Two parallel bars form the guide rail of a pallet shuttle, and this is one of them, for one half of the track. The wheel is 220 mm across and 80 mm wide, with a middle flange 13 mm wide that reaches 11 mm below the tread and runs between the bars; the bar's edge must lie 7.9 mm from the flange's centre plane. Sleepers with M8 threads, 30.2 mm from that plane, support it at 45 mm from the rail joint, at 622 mm, and then every 568 mm up to 4598 mm. The half-track ends 4950 mm from the joint. Each bar takes 4 kN from a wheel, anywhere up to 4735 mm from the joint. It works indoors among dust and splinters. Make 160 a year.

This is a straight beam that a wheel rolls on, so bright flat bar, sawn and drilled in a jig, needs no further shaping. S235 is enough.

The section is 44.45 × 22.2 mm. The longest span is 577 mm, so the moment is 4000 × 577 / 4 = 577 N·m, and on 3659 mm³ that gives 158 MPa. Past the last sleeper the wheel overhangs by 137 mm: 548 N·m on about 2700 mm³ beside the screw hole gives 203 MPa. A 19 mm bar would reach about 280 MPa there and yield. The thickness also keeps the wheel's flange 11 mm above the sleepers.

The width places the screw row on the bar's centreline. It also carries the tread, which ends 40 mm from the flange's plane, with 12 mm to spare. The wheel passes over the screws, so their heads are countersunk flush. The bar starts 0.5 mm from the joint, which leaves a 1 mm gap between the two halves. It is hot-dip galvanised.

The model, in OpenSCAD:

```openscad
// Guide bar. Two of these, with a slot between them, make the guide rail.
//
// x counts from the rail joint; y = 0 is the bar's centreline, 30.2 mm from the flange's centre plane.

$fn = 96;
eps = 0.01;

CLEAR = 9;  // ISO 273 hole for M8
SUNK_HEAD = 2.24;  // ISO 10642 head, in screw diameters
RAIL_H = 22.225;
RAIL_GAP = 1;
RAIL_L = 4950;
GUIDE_BAR_W = 44.45;
SLEEPER_XS = [for (k = [0:7]) 622 + 568 * k];  // the outer ones, the last of which is anchored
JOINT_SCREW_X = 45;

module block(xs, ys, zs) {
    translate([xs[0], ys[0], zs[0]])
        cube([xs[1] - xs[0], ys[1] - ys[0], zs[1] - zs[0]]);
}

// Through hole with a 90 degree countersink, its head flush with z = top
module sunk_hole(top, d = 8) {
    r = CLEAR / 2;
    head_r = SUNK_HEAD * d / 2;
    rotate_extrude()
        polygon([
            [0, -eps],
            [r, -eps],
            [r, top - (head_r - r)],
            [head_r + eps, top + eps],
            [0, top + eps]
        ]);
}

difference() {
    block([RAIL_GAP / 2, RAIL_L], [-GUIDE_BAR_W / 2, GUIDE_BAR_W / 2], [0, RAIL_H]);
    for (x = concat([JOINT_SCREW_X], SLEEPER_XS))
        translate([x, 0, 0])
            sunk_hole(RAIL_H);
}
```
